- Two of these hold the ends of a pool cleaner's turbine shaft in its frame: 200,000 a year.
- Datum: shaft axis, and the inner end wall of the frame's pocket; distances outward.
- Pocket: round-bottomed, radius 13.65, open upward and outward; the frame's side is at 11.6.
- The frame's deck lies 10 above the axis, with ST3.5 screw holes 19.5 ahead and behind, 5.6 outward. A rim notch there is 49 wide.
- Bearing: 10 × 22 × 6, from 2.6 to 8.6, fitted from the inner side and kept from moving outward.
- The 10 mm shaft passes through and turns at 500 rpm.
- Load: about 20 N across the shaft, from a gear outside the bearing.
- Must lift out upward with the shaft. Floods with sandy water.

The shaft goes in and out from above with its bearings on, so the housing is a plug that drops into the pocket and hangs from a strap.

The plug is round below, radius 13.5, which leaves 0.15 mm in the pocket. Its strap is 48 mm long, 10 mm wide and 3.3 mm thick, and lies on the deck under two screws. They easily hold 20 N, so moulded ASA is enough.

The seat is 21.92 mm, a press of 0.08 mm on the bearing. It opens on the inner side and ends in a 2 mm wall that stops the bearing from moving outward. A 17.5 mm relief keeps that wall off the inner ring, and an 11.5 mm hole clears the shaft.

Over the bearing 2.3 mm of wall remain. Two small pockets in the strap thin the thick corners beside it. A side core forms the seat.

The part in CadQuery (millimetres):

```python
"""Bearing housing."""

from math import radians, tan
import cadquery as cq

DRAFT, BORE_DRAFT = 1.0, 0.6
CLEAR = 3.9
EAR = 3.0  # what a body screw clamps
PRESS = 0.08  # what a seat in plastic is smaller than its pin or bearing
TYRE_R = 85
AXLE_Z = TYRE_R
BEARING_D = 22
RACE_OUT = 18
SEAT_D = BEARING_D - PRESS
DECK = 95
HOUSING_R, HOUSING_IN, HOUSING_OUT, HOUSING_SCREW, SHAFT_SEAT = 13.5, 66, 76, 19.5, 74
HOUSING_MID = (HOUSING_IN + HOUSING_OUT) / 2
STRAP = 24
SHAFT_HOLE = 11.5


def lean(height, angle=DRAFT):
    """What a drafted face moves over a height."""
    return abs(height) * tan(radians(angle))


def drafted(length, width, z0, z1, corner):
    """A prism with rounded corners that narrows from z0 to z1."""
    less = lean(z1 - z0)
    start = cq.Sketch().rect(length, width).vertices().fillet(corner)
    end = cq.Sketch().rect(length - 2 * less, width - 2 * less).vertices().fillet(corner - less)
    return (
        cq.Workplane("XY", origin=(0, 0, z0))
        .placeSketch(start, end.moved(cq.Location(cq.Vector(0, 0, z1 - z0))))
        .loft(ruled=True)
    )


def trough(r, half, top):
    """A round-bottomed channel about the Y axis whose four walls open upward."""
    rim = r + lean(top)
    low = half - lean(top + r + 1, BORE_DRAFT)
    ends = (
        cq.Workplane("YZ")
        .polyline([(-low, -r - 1), (low, -r - 1), (half, top), (-half, top)])
        .close()
        .extrude(2 * r, both=True)
    )
    return (
        cq.Workplane("XZ")
        .moveTo(-r, 0)
        .threePointArc((0, -r), (r, 0))
        .lineTo(rim, top)
        .lineTo(-rim, top)
        .close()
        .extrude(2 * half, both=True)
        .intersect(ends)
    )


FOOT_T = EAR + 0.3


def make_bearing_housing():
    """Round below and flat outside (-Y), with a strap that lies on the deck.

    Drawn about the shaft's axis, Z up; y = 0 is the middle of its width, 5.6 outward of the pocket's inner end wall.
    """
    half, deck = (HOUSING_OUT - HOUSING_IN) / 2, DECK - AXLE_Z
    seat = SHAFT_SEAT - HOUSING_MID + half
    inner = cq.Workplane("XZ", origin=(0, half, 0))

    body = trough(HOUSING_R, half, deck)
    body = body.union(drafted(2 * STRAP, 2 * half, deck, deck + FOOT_T, corner=2))
    body = body.cut(inner.circle(SEAT_D / 2).extrude(seat))
    body = body.cut(inner.circle((RACE_OUT - 0.5) / 2).extrude(seat + 0.4))  # clear of the inner ring
    body = body.cut(inner.circle(SHAFT_HOLE / 2).extrude(2 * half))

    slot = drafted(11.6 - 7.8, 2 * (half - 2.2), deck + FOOT_T, deck - 0.6, corner=1)
    for side in (-1, 1):
        body = body.cut(slot.translate((side * (7.8 + 11.6) / 2, 0, 0)))

    screws = (
        cq.Workplane("XY", origin=(0, 0, deck))
        .pushPoints([(-HOUSING_SCREW, 0), (HOUSING_SCREW, 0)])
        .circle(CLEAR / 2)
        .extrude(FOOT_T)
    )
    return body.cut(screws)


result = make_bearing_housing()
```
